Two spring balancers hang from a robot's lower arm, one on each side, and this shaft carries both. From the arm's middle plane, a boss on each side has a 30 mm bore about 40 mm deep, ending at a face 156 mm out. The balancers' eyes have balls of 30 mm bore and 37 mm width, centred 222 mm out; loose tubes fill the space between boss and ball. Each eye pulls with up to 3 kN, square to the shaft, and must be held endways. Another rod swings past 283 mm out on the left. The shaft is fitted last, from one side, with the balancers already in place. 60 are needed a year.

Since it goes in from one side through two balls, two tubes and two bosses, the shaft can have no collar and needs one diameter throughout. I make it 29.9 mm: the tenth of play lets it pass two bores that are never quite in line.

Each end overhangs its boss by 222 − 156 = 66 mm to the pull. That bends it with 3 kN × 66 mm = 198 N m, or 75 MPa. 42CrMo4 bar carries this easily. The bar is faced and tapped on the lathe, then ground to size.

The length is 480 mm, so each end stops half a millimetre inside the ball's outer face. An M12 thread, 24 mm deep, takes a washer and screw there, which clamp ball and tube against the boss. The ends stay well inside the rod that swings past.

The model, in build123d:

```python
"""Balancer shaft."""

import math
from dataclasses import dataclass
from build123d import *

LINE_SLIP = 0.1
PITCH = {3: 0.5, 4: 0.7, 6: 1, 8: 1.25, 10: 1.5, 12: 1.75, 16: 2, 20: 2.5}
DRILL_POINT = 140
BALANCER_ACROSS = 222
ROD_END_BORE = 30
ROD_END_WIDTH = 37
OVER = Rot(180, 0, 0)


def lathed(points, place=Pos(), mode=Mode.ADD):
    """A body of revolution through points (diameter, z)."""
    section = Face(Wire.make_polygon([(d / 2, 0, z) for d, z in points]))
    return revolve(place * section, Axis.Z.located(place), mode=mode)


@dataclass
class Holes:
    """Drilled holes. depth is the thread's in a tapped hole; sink is a counterbore's diameter and depth."""

    place: Location
    points: list
    d: float
    depth: float
    through: bool = True
    pitch: float = 0
    sink: tuple = None
    reamed: bool = False

    @property
    def drill(self):
        return round(self.d - self.pitch, 2)

    @property
    def drilled(self):
        return self.depth + (1 if self.through else 3 * self.pitch)

    def places(self, lift=0):
        return [self.place * Pos(x, y, lift) for x, y in self.points]

    def heads(self):
        return self.places(-self.sink[1] if self.sink else 0)

    def threads(self):
        ends = zip(self.places(), self.places(-self.depth))
        return [{"male": False, "d": self.d, "pitch": self.pitch, "from": tuple(a.position), "to": tuple(b.position)} for a, b in ends]

    def cut(self):
        point = self.drill / 2 / math.tan(math.radians(DRILL_POINT / 2))
        tip = [(self.d, -self.drilled), (0, -self.drilled)] if self.through else [(self.d, -self.depth), (self.drill, -self.depth), (self.drill, -self.drilled), (0, -self.drilled - point)]
        mouth = [(self.sink[0], 0), (self.sink[0], -self.sink[1]), (self.d, -self.sink[1])] if self.sink else [(self.d, 0)]
        tool = lathed(list(dict.fromkeys([(0, 0), *mouth, *tip])), mode=Mode.PRIVATE)
        add([place * tool for place in self.places()], mode=Mode.SUBTRACT)


def tapped(place, points, size, depth, through=False, pitch=None):
    return Holes(place, points, size, depth, through, pitch or PITCH[size])


@dataclass
class Round:
    """A turned piece: steps (diameter, from, to) up its axis, outside and inside. threads: (male, diameter, pitch, from, to)."""

    outside: list
    inside: list = ()
    threads: list = ()
    cuts: list = ()
    grooves: list = ()
    edge: float = 0.8

    def contour(self, steps, way):
        """The points (diameter, z) of one side, with every outside corner chamfered."""
        points = []
        for k, (d, start, end) in enumerate(steps):
            before, after = (steps[j][0] if 0 <= j < len(steps) else None for j in (k - 1, k + 1))
            for z, other, into in ((start, before, 1), (end, after, -1)):
                edge = 0 if not d else self.edge if other is None else min(self.edge, max(way * (d - other), 0) / 4)
                points += [(d - 2 * way * edge, z), (d, z + into * edge)][::into] if edge > 0.35 else [(d, z)]
        return list(dict.fromkeys(points))

    def shape(self):
        bore = self.inside or [(0, self.outside[0][1], self.outside[-1][2])]
        with BuildPart() as part:
            lathed(self.contour(self.outside, 1) + self.contour(bore, -1)[::-1])
            for feature in (*self.grooves, *self.cuts):
                feature.cut()
        return part.part

    def listed(self):
        return [{"male": male, "d": d, "pitch": pitch, "from": (0, 0, start), "to": (0, 0, end)} for male, d, pitch, start, end in self.threads]


def end_thread(z, way=1):
    """The M12 hole for an end washer's screw."""
    return tapped(Pos(0, 0, z) * (Pos() if way > 0 else OVER), [(0, 0)], 12, 24)


BALL_OUTER = BALANCER_ACROSS + ROD_END_WIDTH / 2
BALANCER_SHAFT = Round([(ROD_END_BORE - LINE_SLIP, 0.5 - BALL_OUTER, BALL_OUTER - 0.5)], cuts=[end_thread(BALL_OUTER - 0.5), end_thread(0.5 - BALL_OUTER, -1)])

result = BALANCER_SHAFT.shape()
```
